The drone's nose needs a window band between its lower body and canopy. Behind it stands a board with two white lamps and three infrared receivers, which look ahead and to each side, so the band must pass both kinds of light and soften the lamps.

Coordinates: nose toward -y, centre plane x = 0. The lower body's rim is at z = 33.3 and the canopy's edge at z = 36. The outer surface follows the body: an arc through (0, -67.4) to (±10.4, -66.2), then a smooth line through (±14, -60) and (±18.2, -50), ending at y = -46. Two pegs, 1.6 mm in diameter and 1.6 mm high, stand at (±13, -52) on bosses inside the rim and level with it. The canopy is lowered on last. No load beyond knocks; 100,000 needed yearly.

Smoked polycarbonate suits this band: it takes knocks on the nose, dims the view of the board and can be tinted to pass infrared. One continuous moulding serves lamps and receivers, with no joint across any view.

The tint only dims the lamps, and a smooth wall does not scatter their light, so it fails to soften them. The mould therefore has a fine spark-eroded texture, about Ra 1 µm, on the inner face in front of the two lamps; the 1° of draft there releases it. In front of the receivers the face stays polished.

The strip is 2.7 mm high and fills the gap between rim and canopy. Its wall is 1.45 mm thick at the foot and 1.15 mm at the top, so both faces have draft and the mould can part at the lower edge.

Two ears, 1.2 mm thick, reach inward with 1.7 mm holes for the pegs. They fix the strip lengthwise and sideways, and the canopy traps it from above, so it needs neither screw nor glue. The ears sit well back on the flanks, clear of the forward view.

The model, in FreeCAD:

```python
"""Light strip."""

import FreeCAD as App
import Part
from FreeCAD import Vector

SIDES = (1, -1)  # left, right; the nose points to -y
TAIL_Y = 45
SEAM_FRONT = 33.3
NOSE_Y = -67.4
HULL = [(10.4, -66.2), (14, -60), (18.2, -50), (19.9, -40), (20, -25), (19.7, 0), (19.5, 15), (18.6, 30), (16.8, TAIL_Y)]
STRIP_TOP, STRIP_END, STRIP_PEG = 36, -46, (13, -52)


def rect(x0, x1, y0, y1):
    return [(x0, y0), (x1, y0), (x1, y1), (x0, y1)]


def shifted(points, by):
    """A chain of points moved to its left, with mitred corners."""
    chain = [Vector(x, y, 0) for x, y in points]
    ways = [(b - a).normalize() for a, b in zip(chain, chain[1:])]
    pairs = zip([ways[0], *ways], ways + [ways[-1]])
    return [(p.x - by * (a + b).y / (1 + a.dot(b)), p.y + by * (a + b).x / (1 + a.dot(b))) for p, (a, b) in zip(chain, pairs)]


def block(points, z0, z1):
    """A plan drawn from z0 to z1."""
    outline = Part.makePolygon([Vector(x, y, z0) for x, y in points + points[:1]])
    return Part.Face(outline).extrude(Vector(0, 0, z1 - z0))


def spline(points, parameters):
    curve = Part.BSplineCurve()
    curve.interpolate(Points=points, Parameters=parameters)
    return curve.toShape()


def hull_plan(step, z):
    """The hull's outline at the seam, laid at z and drawn in by step."""
    flank = [Vector(x, y, z) for x, y in shifted([(0, NOSE_Y), *HULL, (0, TAIL_Y)], step)[1:-1]]
    other = [Vector(-p.x, p.y, z) for p in flank]
    run = [float(y) for _, y in HULL]
    nose = Part.Arc(other[0], Vector(0, NOSE_Y + step, z), flank[0]).toShape()
    tail = Part.makeLine(flank[-1], other[-1])
    return Part.Wire([nose, spline(flank, run), tail, spline(other, run)])


strip = Part.makeLoft([hull_plan(0.05, SEAM_FRONT), hull_plan(0.3, STRIP_TOP)], True, True)
# inner face: textured in front of the lamps, polished in front of the receivers
strip = strip.cut(Part.makeLoft([hull_plan(1.5, SEAM_FRONT), hull_plan(1.45, STRIP_TOP)], True, True))
strip = strip.common(Part.makeBox(60, STRIP_END - NOSE_Y + 5, 10, Vector(-30, NOSE_Y - 5, SEAM_FRONT - 3)))

ears = []
for s in SIDES:  # ears
    ears.append(block(rect(s * (STRIP_PEG[0] - 2), s * (STRIP_PEG[0] + 3.5), STRIP_PEG[1] - 1.9, STRIP_PEG[1] + 1.9), SEAM_FRONT, SEAM_FRONT + 1.2))
    ears.append(block([(s * 15.5, STRIP_PEG[1] - 1.9), (s * 17.6, STRIP_PEG[1] + 1.9), (s * 15, STRIP_PEG[1] + 1.9)], SEAM_FRONT, SEAM_FRONT + 1.2))
for ear in ears:
    strip = strip.fuse(ear).removeSplitter()

for s in SIDES:
    strip = strip.cut(Part.makeCylinder(1.7 / 2, STRIP_TOP - SEAM_FRONT, Vector(s * STRIP_PEG[0], STRIP_PEG[1], SEAM_FRONT)))

result = strip.removeSplitter()
Part.show(result)
```
